This is the outer skin of a motor-driven door on a delivery robot's cabinet. It wraps round the cabinet's rear corner and turns 100 degrees on an upright hinge inside it. Hinge ribs are bonded to its inside and made to suit.

Datum: the hinge axis, at the height of the sill's top edge; x to the rear, y outward.

- Cabinet outside: rear face x = 44, side face y = 22, corner radius 72.
- Fixed side panel: edge at x = -30.25, inner face at y = 19.
- Sill: its top edge turns up at that panel with a radius of 20.
- Strip above: lower edge at z = 298. The hinge lets the door rise 1.2.
- A mirrored door meets it at y = -198.
- Painted, wiped daily; 300 a year.

The gap at the side panel decides this shape, because the door's heel swings inward past the panel's edge. With 4.5 mm the heel's corner runs on a radius of √(25.75² + 22²) = 33.9 mm. The panel's inner corner is 35.7 away, so 1.8 mm remains. A gap of 3 mm would leave 0.7.

Elsewhere the gaps are smaller: 3 mm to the sill and between the doors, 2 mm to the strip, of which 0.8 remains when the door rises. The lower corner's 17 mm radius follows the sill's 20.

The skin is 3 mm ABS, cut flat, bent hot over a form and painted. It curves only round the corner, so no mould is needed. The bend also stiffens it from top to bottom.

The part in CadQuery (millimetres):

```python
"""Lower right door. The origin is on the floor under the cabinet's middle; the brief's datum is at (238, 198, 276)."""

import cadquery as cq

SKIN = 3
BASE_L = 584
BASE_R = 82
CORNER_X = BASE_L / 2 - BASE_R
CAB_L, CAB_W, CAB_R = 564, 440, 72
STRIP_FOOT = 574
DOOR_GAP = 3
DOOR_FOOT = 279
DOOR_FOOT_R = 17
JAMB_GAP = 4.5  # wider than the doors' other gaps, so that a heel swings 1.8 clear of the side panel
JAMB_X = CORNER_X - JAMB_GAP / 2
BUSH_FLANGE = 2


def rounded_block(length, width, radius, foot, top):
    return (
        cq.Workplane("XY", origin=(0, 0, foot))
        .rect(length, width)
        .extrude(top - foot)
        .edges("|Z")
        .fillet(radius)
    )


def wall(length, width, radius, foot, top, thickness=SKIN):
    inside = rounded_block(length - 2 * thickness, width - 2 * thickness, radius - thickness, foot, top)
    return rounded_block(length, width, radius, foot, top).cut(inside)


foot = DOOR_FOOT
top = STRIP_FOOT - BUSH_FLANGE

x = JAMB_X + JAMB_GAP
outline = (
    cq.Workplane("XY", origin=(x, DOOR_GAP / 2, foot))
    .box(CAB_L - x, CAB_W, top - foot, centered=False)
    .edges("|Y and <X and <Z")
    .fillet(DOOR_FOOT_R)
)

result = wall(CAB_L, CAB_W, CAB_R, foot, top).intersect(outline)
```
